A hand-guided, air-balanced tool arm folds at an elbow with a vertical axis. This part is the upper tine of the elbow's fork. Datum: the axis, with x toward the arm and z = 0 on the tine's inner face.

- Taper roller bearing 35 x 62 x 18, cup 14 wide, fitted from above. Its cone ends at z = 26.
- Grease seal 45 x 55 x 4, flush with z = 0.
- A hub with a 112 mm flange sits at z = 25. It has a 61.85 mm spigot, 2.5 deep, and four M8 screws at radius 48, at 60, 120, 240 and 300°.
- An M8 lifting eye at x = 65 carries 1.3 kN.
- Two side plates, 76 apart inside, start at x = 75. A brace stands under the tine from x = 94 to 104.
- The bearing pushes with 8.5 kN along x, and must line up with another below, 211 mm from cup to cup.
- Indoors, oil mist. 120 a year.

The tine must hold a bearing in line with its partner and join three plates, so I make it a weldable S355 plate, laser-cut 25 mm thick. The seats are bored after welding, both tines in line, because weld heat would pull finished seats apart.

The thickness follows from the stack. The bearing's seat is 17 deep from above, and the 8 mm left below forms its shoulder and houses the seal in a 55 mm bore.

Round the axis the outline has a radius of 60, which supports the hub's 112 mm flange and leaves 8 mm outside the M8 threads. Beside the bore some 1,500 mm² of steel carry 8.5 kN, only 6 MPa.

The neck is 76 wide, to fit between the side plates, and ends at x = 105, just past the brace. Its roots have 15 mm radii. All five M8 threads go right through.

The part in CadQuery (millimetres):

```python
"""Elbow upper lug."""

from math import cos, radians, sin
import cadquery as cq

LUG_R = 60
LUG_T = 25
LUG_NECK = 76
BEARING_OD = 62
BEARING_SINK = 17
SEAT_GRIP = 0.04  # interference of the bearing's cup in its seat
CUP_SEAT = BEARING_OD - SEAT_GRIP
SEAL_OD = 55
RING_R = 48
RING_SCREWS = (60, 120, 240, 300)
SLING_R = 65
UPPER_NECK = 105


def polar(r, angle):
    return (r * cos(radians(angle)), r * sin(radians(angle)))


def half_section(*corners):
    """The section of a turned piece from (diameter, height) corners."""
    return cq.Workplane("XZ").polyline([(d / 2, z) for d, z in corners]).close()


LUG_TAPS = [polar(RING_R, a) for a in RING_SCREWS]
SLING_TAPS = [(SLING_R, 0)]

neck = cq.Workplane("XY").box(UPPER_NECK, LUG_NECK, LUG_T, centered=(False, True, False))
part = (
    cq.Workplane("XY")
    .circle(LUG_R)
    .extrude(LUG_T)
    .union(neck)
    .edges("|Z")
    .edges("<X")
    .fillet(15)
)

floor = LUG_T - BEARING_SINK
bore = half_section(
    (0, 0),
    (SEAL_OD, 0),
    (SEAL_OD, floor - 0.5),
    (SEAL_OD + 1, floor),
    (CUP_SEAT, floor),
    (CUP_SEAT, LUG_T - 0.5),
    (CUP_SEAT + 1, LUG_T),
    (0, LUG_T),
).revolve(360, (0, 0, 0), (0, 1, 0))
part = part.cut(bore)

# threads at their major diameter
result = (
    part.faces(">Z")
    .workplane(origin=(0, 0, LUG_T))
    .pushPoints(LUG_TAPS + SLING_TAPS)
    .hole(8)
)
```
